This is the side wall of a slope mower's cutting deck, which sinks 130 mm between the tracks. One design should serve left and right. Datum: the deck's centre line (x = 0), with y rearward and heights at the highest cut.

1. Blade tips sweep circles of 252.5 mm radius, centred at x 247.5, y −108 on the left, and at x 247.5, y 33 measured on the other side. Keep at least 8 mm clear of both.
2. The deck plate's underside is at 231.2 mm, and its edge will follow the wall. The cut is at 150 mm; cover at least 5 mm below it.
3. End walls at y −452 and 345 reach out to x 381.5 and are welded on.
4. Frame plates stand from x 398 outward at y −352 to −342 and at y 293 to 303. The deck passes them vertically.
5. The track beams' inner faces are at x 540. Flat gussets at heights of 148 to 158 mm join them to the frame plates. Their free edges run straight from x 450, y −336 to x 534, y −232 in front, and from x 450, y 287 to x 534, y 183 at the rear. The deck passes these vertically too.
6. Stones strike the wall. 600 a year.

The wall has to be narrow at the frame plates and wide at the rotors. One strip with four bends does this without a weld in the path of stones. It is laser-cut and folded from 3.04 mm S235.

From the end walls it runs straight at x 384.5, inside the frame plates, then slants out to x 513.5 beside the rotors. There the blade tips pass 10.5 mm from its inner face. The closest point is the front slant on the left, at about 9 mm. Outside, some 26 mm remain to the track beam. It is tighter at the rear: about 6 mm from the bend at y 200 to the gusset, and just under 5 mm from the slant to the frame plate's corner.

The height is 91.2 mm, from the deck plate down to 10 mm below the cut. The strip is plain, with the same upper and lower edge. Turned upside down it becomes the other side's wall, so one blank and one bending sequence serve both.

The model, in OpenSCAD:

```openscad
// Deck skirt, as it stands on the left. x and y count from the deck's datum; z = 0 is the wall's mid-height, 185.6 mm above the ground at the highest cut.

$fn = 96;

SHEET = 3.04;
PLATE = 4.76;
BEND_R = 3.2;  // inside radius
CUT_Z = 150;
DECK_Z = 236;
SKIRT_LOW = CUT_Z - 10;
DECK_LINE = [[385, -452], [385, -345], [514, -216], [514, 200], [385, 298], [385, 345]];  // left half; grass enters in front and leaves at the rear, under a rubber flap each

function normal(a, b) = [a.y - b.y, b.x - a.x] / norm(b - a);
function heading(a, b) = atan2(b.y - a.y, b.x - a.x);

// The polyline that runs at d to the left of line.
function beside(line, d) =
    let (
        normals = [for (i = [0 : len(line) - 2]) normal(line[i], line[i + 1])],
        before = concat([normals[0]], normals),
        after = concat(normals, [normals[len(normals) - 1]])
    )
    [for (i = [0 : len(line) - 1])
        line[i] + (before[i] + after[i]) * d / (1 + before[i] * after[i])];

// The arc that rounds the corner b between a and c.
function bend(a, b, c, r) =
    let (
        side = sign(cross(b - a, c - b)),
        centre = beside([a, b, c], side * r)[1],
        from = heading(a, b),
        to = heading(b, c),
        steps = ceil($fn * abs(to - from) / 360)
    )
    [for (i = [0 : steps])
        let (h = from + (to - from) * i / steps)
        centre + side * r * [sin(h), -cos(h)]];

// The line with its left and right turns rounded.
function rounded(line, r_left, r_right) = [
    line[0],
    for (i = [1 : len(line) - 2])
        let (a = line[i - 1], b = line[i], c = line[i + 1])
        each bend(a, b, c, cross(b - a, c - b) > 0 ? r_left : r_right),
    line[len(line) - 1]
];

// The section of a bent sheet: one face follows line, the metal lies to its left.
module folded(line, t, r = BEND_R) {
    near = rounded(line, r + t, r);
    far = rounded(beside(line, t), r, r + t);
    polygon(concat(near, [for (i = [len(far) - 1 : -1 : 0]) far[i]]));
}

SKIRT_H = DECK_Z - PLATE - SKIRT_LOW;
SKIRT_IN = 0.5;

module skirt() {
    linear_extrude(height = SKIRT_H, center = true)
        folded(beside(DECK_LINE, SKIRT_IN), SHEET);
}

skirt();
```
